Two batteries stand side by side on the aluminium floor of a combat robot and must not slide. Another part holds them down from above; yours keeps them in place sideways.

Datum: the midpoint between the batteries, on the floor; x across, y to the rear. Each battery is 138 × 86 in plan, with 4 mm corners, weighs 1.6 kg and is centred at x = ±85. Three posts, 16 across, stand on your part at x = −170, 0 and 170, y = 12. M6 screws come up through the floor into them.

Frame walls stand at x = ±225 and y = 58; an electronics tray on rubber begins at y = −66 and needs 5 mm to move. A crash gives 22 g, so each battery pushes with 345 N. The cases must not chafe, and a torn one must not find a sharp metal edge. One a year.

A flat frame round the feet of both batteries is enough, since something else holds them down. Acetal insulates, is kind to the cases and can be laser-cut, so 6 mm sheet needs no further work.

The two openings are 139 × 87 mm, which leaves 0.5 mm round each battery. The outline, 366 × 108 mm, keeps 4 mm from the rear wall and 12 mm from the tray.

The long rims are the weak place, 10.5 mm wide. If a battery pressed evenly on one, 345 × 139/12 = 4,000 N mm on 110 mm³ would give 36 MPa, against about 65 MPa at yield.

The web between the batteries is 31 mm wide and the ends 28.5 mm, so each post stands fully on the sheet. Three 6.6 mm holes pass the M6 screws, and the posts clamp the cradle to the floor.

CAD program (build123d, mm):

```python
"""Battery cradle."""

from build123d import *

SIDES = (1, -1)
CLEAR = {3: 3.4, 4: 4.5, 5: 5.5, 6: 6.6, 8: 9, 10: 11, 12: 13}  # clearance holes
BATTERY = (138, 86, 101)
BATTERY_X = 85
BATTERY_Y = 1114
CRADLE_T = 6
POST_X = (-170, 0, 170)
BAR_Y = 1126

with BuildPart() as cradle:
    with BuildSketch():
        RectangleRounded(2 * POST_X[-1] + 26, BATTERY[1] + 22, 8)
        with Locations(*[(s * BATTERY_X, 0) for s in SIDES]):
            RectangleRounded(BATTERY[0] + 1, BATTERY[1] + 1, 4, mode=Mode.SUBTRACT)
    extrude(amount=CRADLE_T)
    with Locations(*[(x, BAR_Y - BATTERY_Y) for x in POST_X]):
        Hole(CLEAR[6] / 2)

result = cradle.part
```
